- Closes each end of a permanent-magnet rotor and keeps the magnets from creeping out.
- Shaft seat: 35.04 mm, in C45 steel.
- Core: 74 mm across, with 3 mm magnets round it, alternating in polarity, to 80 mm.
- A glass-fibre bandage is wound over magnets and plate alike at 80 mm diameter.
- The core has eight 10 mm holes on a 27.5 mm radius, at 22.5 degrees and every 45 from there; balancing putty must reach them after assembly.
- The keys end short of the plate.
- Up to 5,000 rpm, 120 °C.
- 10,000 a year.

The plate lies close against the ends of magnets of opposite polarity. In mild steel it would lead their flux from one to the next, so it has to be non-magnetic. Stainless 304 is, and it is strong enough for a press fit.

The bore is 35 mm on a 35.04 mm seat. For a plain ring that means about 135 MPa round the bore and 90 MPa of pressure on it, which together come close to the yield of 304, so the fit should be no tighter. Nor can it be much looser: at 120 °C the stainless plate outgrows the steel shaft by about 0.02 mm, which halves the grip. The bore should therefore be held between 35.00 and 35.01 mm. No key notch is needed.

At 79.9 mm across, the plate covers the magnets' ends and stays just under their outside, so the bandage runs on over it without a step. Eight 10 mm holes repeat the core's, so putty can go in at either end. Nothing on the plate sets its angle, and half a pitch out it would cover the core's holes altogether, so a pin in the press must hold the two sets in line.

A flat 2 mm disc is one stroke of a compound die, which puts rim and holes in line with each other. The stamped bore isn't accurate enough for the press fit, so it is finished by honing, with the plates clamped in a stack; plain boring wouldn't hold it within 0.01 mm.

CAD program (FreeCAD, mm):

```python
"""Rotor end plate."""

import math
import FreeCAD as App
import Part
from FreeCAD import Vector

POLES = 8
MAGNET_T = 3
CORE_D = 74
CORE_BORE = 35
CORE_HOLE_D, CORE_HOLE_R = 10, 27.5  # they lighten the core, and take the balancing putty
END_PLATE_T = 2
ROTOR_D = CORE_D + 2 * MAGNET_T
END_PLATE_D = ROTOR_D - 0.1


def polar(radius, angle):
    return radius * math.cos(math.radians(angle)), radius * math.sin(math.radians(angle))


POLE_ANGLES = [(k + 0.5) * 360 / POLES for k in range(POLES)]
CORE_HOLES = [polar(CORE_HOLE_R, angle) for angle in POLE_ANGLES]

plate = Part.makeCylinder(END_PLATE_D / 2, END_PLATE_T)
plate = plate.cut(Part.makeCylinder(CORE_BORE / 2, END_PLATE_T))
for x, y in CORE_HOLES:  # let the balancing putty into the core
    plate = plate.cut(Part.makeCylinder(CORE_HOLE_D / 2, END_PLATE_T, Vector(x, y, 0)))

result = plate
Part.show(result)
```
